Six M8 cap screws, each tightened to 21 kN, hold the aluminium forearm of an industrial arm, so 3,600 washers are wanted a year. Each screw sits in a drilled pocket 16 mm across. The pocket's floor can't be faced flat and keeps the drill's 118 degree cone, with a 9 mm hole through its middle. The screw's head is 13 mm across. The casting bears about 300 MPa under a clamped head, and the joint must not settle when the arm is jolted.

A bare 13 mm head over a 9 mm hole would press at 304 MPa even on a flat floor, and here it would only touch a cone. The washer therefore has a cone of its own, turned to the drill's 118 degrees, and a flat top for the head.

It is 15.6 mm across, to drop freely into the 16 mm pocket. Its cone bears from there in to 9.4 mm, which is 122 mm², so the casting sees 172 MPa. The top stands 4 mm over the floor's rim, and the bore is 8.4 mm.

The head itself presses on the washer at over 300 MPa, which would dent mild steel. I use 42CrMo4 bar that comes hardened and tempered to 32 HRC and can still be turned, so no heat treatment follows. Blackening keeps rust off.

CAD program (CadQuery, mm):

```python
"""Forearm washer."""

import math
import cadquery as cq

CLEARANCE = {3: 3.4, 4: 4.5, 5: 5.5, 6: 6.6, 8: 9, 10: 11, 12: 13.5}


def polar(radius, angle):
    return radius * math.cos(math.radians(angle)), radius * math.sin(math.radians(angle))


POCKET_D = 16
POCKET_FLOOR = -299
FOREARM_WASHER = (15.6, 8.4, 4)
POCKET_POINT = POCKET_D / 2 / math.tan(math.radians(118 / 2))  # the floor keeps the drill's point, and the washer is turned to it


def make_forearm_washer(plane):
    """The washer, turned about the plane's y axis."""
    (d, bore, top), nose = FOREARM_WASHER, CLEARANCE[8] + 0.4
    rim, foot = (POCKET_POINT * (across / POCKET_D - 1) for across in (d, nose))
    return (
        cq.Workplane(plane)
        .polyline([
            (nose / 2, foot),
            (d / 2, rim),
            (d / 2, top - 0.3),
            (d / 2 - 0.3, top),
            (bore / 2 + 0.4, top),
            (bore / 2, top - 0.4),
            (bore / 2, foot),
        ])
        .close()
        .revolve(360, (0, 0), (0, 1))
    )


# The first bolt of the circle; the washer's top looks along -X
y, z = polar(128 / 2, 18)
result = make_forearm_washer(cq.Plane(origin=(POCKET_FLOOR, y, -z), xDir=(0, 1, 0), normal=(0, 0, 1)))
```
